Wanted: the guard that keeps a coach's hand away from a pitching machine's throwing arm. The hand is above the guard, on a handle. The arm, 43 mm wide and carrying balls up to 97 mm, works below it.

Datum is the point where the guard's top line meets the handle's axis, at 60 degrees. The handle is a 20 mm square tube and passes through the guard there. A 20 mm square bar runs under the top line from the handle out to 150 mm, its upper face 3.2 mm below that line. It has 6.6 mm holes at 87 and 130 mm for M6 screws from below, with cap nuts on top.

The outer end may be pulled with 50 N. It must survive knocks, sun and frost, and leave a smooth place for a label. We build 4,000 a year.

The guard is an arch, 182 mm long and about 124 mm wide over its rims, so it is wider than the largest ball, and its sides hang 68 mm down. The curve stiffens a thin wall, so 2.5 mm of polypropylene is enough; it bends under a knock where a brittle plastic would crack. The grade is UV-stabilised; knocks in frost are to be tested.

Under the crown the inside is flattened to a seat 3.2 mm below the top line, where the bar lies. A notch in the near end, 14 mm deep and 22 mm wide, lets the handle through. Low collars surround the lock washers under the two cap nuts, so a hand does not catch on them.

Raised rims stiffen both ends. Five low ribs on each side stop at different lengths, and a bead frames the smooth panel for the label.

It is injection-moulded in a two-plate tool. The sides flare by 3 degrees and the ribs' lower flanks are long, so everything draws without slides.

The part in CadQuery (millimetres):

```python
"""Shield."""

import cadquery as cq
from math import cos, radians, sin, tan

DRAFT = 1
M6_HOLE = 6.6
BAR = 20
SHIELD_HOLES = (87, 130)
SHIELD_L, SHIELD_R, SHIELD_H, SHIELD_WALL, SHIELD_SEAT = 182, 61, 68, 2.5, 3.2
RIBS, RIB_X, RIB_FROM, RIB_STEP = (90, 110, 120, 125, 173), 5, 28, 11  # lengths, start, degrees from the crown
BEAD_R, BEAD_H, RIM_W, PANEL_X = 2, 0.8, 7, 142


def arch(radius):
    """The shield's outline across x: a round crown on sides that flare by 3 degrees."""
    y, z = radius * cos(radians(3)), radius * sin(radians(3)) - SHIELD_R
    foot = y + (SHIELD_H + z) * tan(radians(3))
    return (
        cq.Workplane("YZ")
        .moveTo(y, z)
        .threePointArc((0, radius - SHIELD_R), (-y, z))
        .lineTo(-foot, -SHIELD_H)
        .lineTo(foot, -SHIELD_H)
        .close()
    )


above_seat = (
    cq.Workplane("XY", origin=(0, 0, -SHIELD_SEAT))
    .box(SHIELD_L, 2 * SHIELD_R, SHIELD_SEAT, centered=(False, True, False))
)
room = arch(SHIELD_R - SHIELD_WALL).extrude(SHIELD_L).cut(above_seat)  # flat seat for the bar

shield = arch(SHIELD_R).extrude(SHIELD_L)
axis = (0, 0, -SHIELD_R), (1, 0, -SHIELD_R)

# the long lower flank draws from the mould
rib_profile = (
    cq.Sketch()
    .polygon([(-2.5, -1), (8, -1), (0, 1.2), (-2.5, -1)])
    .vertices(">Y")
    .fillet(2)
)
for k, length in enumerate(RIBS):
    rib = (
        cq.Workplane("YZ", origin=(RIB_X, 0, 0))
        .placeSketch(rib_profile)
        .extrude(length)
        .rotate(*axis, -RIB_FROM - k * RIB_STEP)
    )
    shield = shield.union(rib).union(rib.mirror("XZ"))

for x in (0, SHIELD_L - RIM_W):  # raised rims
    shield = shield.union(arch(SHIELD_R + BEAD_H).extrude(RIM_W).translate((x, 0, 0)))

# a bead that frames the label's panel, down to the last rib
reach = RIB_FROM + (len(RIBS) - 1) * RIB_STEP
bead = (
    cq.Workplane("XY", origin=(PANEL_X, 0, -SHIELD_R))
    .moveTo(0, SHIELD_R + BEAD_H - BEAD_R)
    .circle(BEAD_R)
    .revolve(2 * reach, (0, 0, 0), (1, 0, 0))
    .rotate(*axis, 90 - reach)
)
shield = shield.union(bead)

drafted = (
    cq.Workplane("XY", origin=(SHIELD_L / 2, 0, -SHIELD_H))
    .rect(SHIELD_L, 3 * SHIELD_R)
    .extrude(2 * SHIELD_H, taper=DRAFT)
)
shield = shield.intersect(drafted).cut(room)

for x in SHIELD_HOLES:  # collars round the nuts
    shield = shield.union(cq.Workplane(obj=cq.Solid.makeCone(9.2, 8.6, 4, cq.Vector(x, 0, -2))))
    shield = shield.cut(cq.Workplane(obj=cq.Solid.makeCone(6.8, 7, 2, cq.Vector(x, 0, 0))))
holes = (
    cq.Workplane("XY")
    .pushPoints([(x, 0) for x in SHIELD_HOLES])
    .circle(M6_HOLE / 2)
    .extrude(2 * SHIELD_SEAT, both=True)
)
notch = (  # notch for the handle
    cq.Workplane("XY")
    .rect(28, BAR + 2)
    .extrude(2 * SHIELD_SEAT, both=True)
    .edges("|Z")
    .fillet(2)
)

result = shield.cut(holes).cut(notch)
```
